The tail of an unmanned aircraft has a left and a right panel, mirror images of each other, and each needs an upper skin: 240 a year. A panel is 664 mm long with a constant chord of 212 mm, and its section is the same above and below the chord line, 15 mm high at 61 mm from the nose. Ribs lie inside, and the aft face of a spar at 148 mm from the nose ends the fixed part. Behind it a control surface moves. The lower skin meets this one at the nose. The tail flies at 24 m/s and stands in sun and rain.

With a constant chord and no opening, the skin can be the same from either end. It is then its own mirror image and fits either panel unturned, nose forward, so one tool makes all 240 a year where a tapered panel would need two.

It is ASA sheet, thermoformed to 0.95 mm: weatherproof and light, and stiffened by its own curve between the ribs. The shell is half of the section, split on the chord line, so it has no undercut and lifts off the tool. Its rear edge is cut straight at 148 mm, flush with the spar it is bonded to, which leaves the control surface free to move.

The part in FreeCAD (millimetres):

```python
"""Tail top skin."""

import math
import FreeCAD as App
import Part
from FreeCAD import Vector

RIM = 0.09  # from the trimmed rim of a formed half to the middle of its seam
FOIL = ((0, 0), (0.008, 0.07), (0.2, 0.135), (0.6, 0.08))  # control points of one side of the section, up to its trailing edge
FOIL_INSET, FOIL_END_SLOPE = ((1, 0), (1.1, 1.45), (0, 0.8), (0, 1.35)), 0.2  # how its points move for each mm of wall
TAIL_FOIL = 0.8
SKIN, TRAILING = 0.95, 0.6  # 1 mm sheet, as drawn over the tool, and as trimmed at the trailing edge
HINGE_GAP = 3
TAIL_CHORD = 212
TAIL_SPAN = 664
TAIL_HINGE_X = 151


def block(x0, x1, y0, y1, z0, z1):
    return Part.makeBox(x1 - x0, y1 - y0, z1 - z0, Vector(x0, y0, z0))


def surface(nose, tail, y, side, wall=0, edge=TRAILING):
    """The upper or lower curve of a wing section, one wall in from its outside."""
    chord = tail - nose
    end = Vector(tail - max(wall - edge, 0) / (FOIL_END_SLOPE * abs(side)), y, math.copysign(max(edge - wall, 0), side))
    poles = [
        Vector(nose + u * chord + wall * aft, y, h * chord * side - wall * math.copysign(down, side))
        for (u, h), (aft, down) in zip(FOIL, FOIL_INSET)
    ]
    curve = Part.BezierCurve()
    curve.setPoles(poles + [end])
    return curve


def skin(plan, first, last, side):
    """One formed skin between two stations of a panel whose edges plan gives."""
    rims = []
    for y in (first, last):
        outer, inner = (surface(*plan(y), y, side, wall) for wall in (0, SKIN))
        foot = Vector(outer.EndPoint.x, y, 0)
        rims.append(Part.Wire([
            outer.toShape(),
            Part.makeLine(outer.EndPoint, foot),
            Part.makeLine(foot, inner.EndPoint),
            inner.toShape(),
            Part.makeLine(inner.StartPoint, outer.StartPoint),
        ]))
    return Part.makeLoft(rims, True, True).cut(block(0, 2000, -2000, 2000, -RIM, RIM))


def tail_plan(y):
    return 0, TAIL_CHORD


TAIL_HALF = (-TAIL_SPAN / 2, TAIL_SPAN / 2)
span = TAIL_HALF
side = TAIL_FOIL

sheet = skin(tail_plan, *span, side)
sheet = sheet.cut(block(TAIL_HINGE_X - HINGE_GAP, 300, -2000, 2000, -60, 60))

result = sheet
Part.show(result)
```
